This part closes the top of a toy bird cage and carries the toy when it hangs. Heights are from the top of the cage's crown.

- Cage: a flat crown 38 mm across, with a collar of 29.0 mm bore whose lower edge is at -3.0. The bore's upper edge is flared to 30.2 mm.
- Hanging loop: its foot, 14.8 x 5.8 x 1.3 mm, rests at +2.2 and must turn freely. Below the foot is a split stud, 5 mm across, with barbs 5.9 mm across facing up at 4.6 mm under the foot. The buyer pushes it in by hand.
- The hook's eye above the loop sweeps down to +12.2.
- Pull: 10 N upward through the stud, and some sideways.
- The cage is a flexible plastic. The cap goes on by hand, without tools or glue.
- 200,000 a year, indoors.

Ten newtons come up through the stud and must go into the collar, with no tools at the bench. I mould the cap in ABS with its own clips.

Two clips about 9 mm wide catch 0.6 mm under the collar: 10 N over 2 x 9 x 0.6 mm is about 1 MPa. Between them, a spigot of 28.9 mm fits the collar and takes the side loads off the clips.

The loop turns in a well 15.6 mm across at its mouth and 9.4 mm deep, whose floor sets the foot at +2.2. Below the floor, a tube of 5.2 mm bore ends 4.4 mm under the foot, so the barbs snap out beneath it with 0.2 mm to spare. The tube's mouth is flared to lead the stud in.

The dome ends at 11.6 mm, under the hook's sweep. Two slides form the clips' outer faces, and the two small holes in the dome's sides.

The model, in CadQuery:

```python
"""Cap."""

import math
import cadquery as cq

DRAFT = 1
WALL = 1.3
PLAY = 0.2  # between moulded pieces
CORNER_R = 0.5  # inside corners of mouldings
CROWN_Z = 133.2
COLLAR_R, COLLAR_Z = 14.5, 130.2
CAP_R = 18.3
CAP_FLANGE_H = 4
CAP_DOME_R = 14.5
CAP_TOP_R = 9.1
CAP_H = 11.6
CAP_WELL_R, CAP_WELL_DEPTH, CAP_HOLE_D, CAP_HOLE_X, CAP_HOLE_Z = 7.8, 9.4, 2.6, 9.2, 8.4
CLIP_W, CLIP_T, CLIP_BARB, CLIP_NOSE, CLIP_Z = 9, 0.95, 0.6, 1.9, COLLAR_Z - CROWN_Z - PLAY
SPIGOT_R, SPIGOT_T, SPIGOT_GAP = COLLAR_R - 0.05, 1.1, 2
STUD_D = 5
STUD_L = 4.6


def lean(height, angle=DRAFT):
    return height * math.tan(math.radians(angle))


def level(z):
    return cq.Workplane("XY", origin=(0, 0, z))


def turn(profile):
    return profile.revolve(360, (0, 0, 0), (0, 1, 0))


def make_cap():
    floor = CAP_H - CAP_WELL_DEPTH
    socket = STUD_D / 2 + PLAY / 2
    well = CAP_WELL_R - lean(CAP_WELL_DEPTH)
    outline = (
        cq.Workplane("XY")
        .moveTo(CAP_R - WALL, 0)
        .lineTo(CAP_R, 0)
        .threePointArc((CAP_R - 0.7, CAP_FLANGE_H - 1.7), (CAP_R - 2.4, CAP_FLANGE_H))
        .lineTo(CAP_DOME_R, CAP_FLANGE_H)
        .sagittaArc((CAP_TOP_R, CAP_H), -0.7)
        .lineTo(CAP_WELL_R + 0.3, CAP_H)
        .lineTo(CAP_WELL_R, CAP_H - 0.3)
        .lineTo(well, floor)
        .lineTo(socket + 0.5, floor)
        .lineTo(socket + 0.05, floor - 0.5)
        .lineTo(socket, floor - STUD_L + PLAY)
        .lineTo(socket + 1.1, floor - STUD_L + PLAY)
        .lineTo(socket + 1.2, floor - WALL)
        .lineTo(well + 1.1, floor - WALL)
        .lineTo(CAP_WELL_R + 1.1, CAP_H - 2.2)
        .lineTo(CAP_WELL_R + 2, CAP_H - 2.6)
        .sagittaArc((CAP_DOME_R - 1, CAP_FLANGE_H - WALL), 0.4)
        .lineTo(CAP_R - 2.7, CAP_FLANGE_H - WALL)
        .sagittaArc((CAP_R - WALL, 0), 0.5)
        .wire()
    )
    section = (
        cq.Sketch()
        .face(outline.val())
        .vertices(
            cq.selectors.NearestToPointSelector((CAP_DOME_R, CAP_FLANGE_H, 0))
            + cq.selectors.NearestToPointSelector((socket + 1.2, floor - WALL, 0))
        )
        .fillet(CORNER_R)
    )
    cap = turn(cq.Workplane("XZ").placeSketch(section))

    hole = cq.Workplane("YZ", origin=(CAP_HOLE_X, 0, CAP_HOLE_Z)).circle(CAP_HOLE_D / 2).extrude(CAP_R)
    cap = cap.cut(hole).cut(hole.mirror("YZ"))

    # spigot in the cage's collar, which takes the side loads off the clips
    end, root = COLLAR_Z - CROWN_Z, CAP_FLANGE_H - 0.3
    spigot = turn(
        cq.Workplane("XZ")
        .polyline([
            (SPIGOT_R - SPIGOT_T - 0.1, root),
            (SPIGOT_R - SPIGOT_T + 0.1, end),
            (SPIGOT_R - 0.45, end),
            (SPIGOT_R - lean(-end), end + 0.6),
            (SPIGOT_R + lean(root - 0.5), root - 0.5),
        ])
        .close()
    )
    spigot = spigot.cut(level(end).rect(3 * CAP_R, CLIP_W + 2 * SPIGOT_GAP).extrude(CAP_H, taper=DRAFT))

    # two clips that catch under the cage's collar
    face, catch = COLLAR_R - PLAY / 2, CLIP_Z
    clip = turn(
        cq.Workplane("XZ")
        .polyline([
            (face - CLIP_T - 0.2, CAP_FLANGE_H),
            (face - CLIP_T, catch - CLIP_NOSE),
            (face - 0.3, catch - CLIP_NOSE),
            (COLLAR_R + CLIP_BARB, catch - 0.3),
            (COLLAR_R + CLIP_BARB, catch),
            (face, catch),
            (face, 0),
            (face + 0.9, 0),
            (face + 0.9, CAP_FLANGE_H - 1),
            (face - 0.4, CAP_FLANGE_H - 0.5),
        ])
        .close()
    )
    clip = clip.intersect(level(CAP_FLANGE_H + 1).rect(3 * CAP_R, CLIP_W).extrude(-CAP_H - 2, taper=DRAFT))

    return cap.union(spigot).union(clip)


result = make_cap()
```
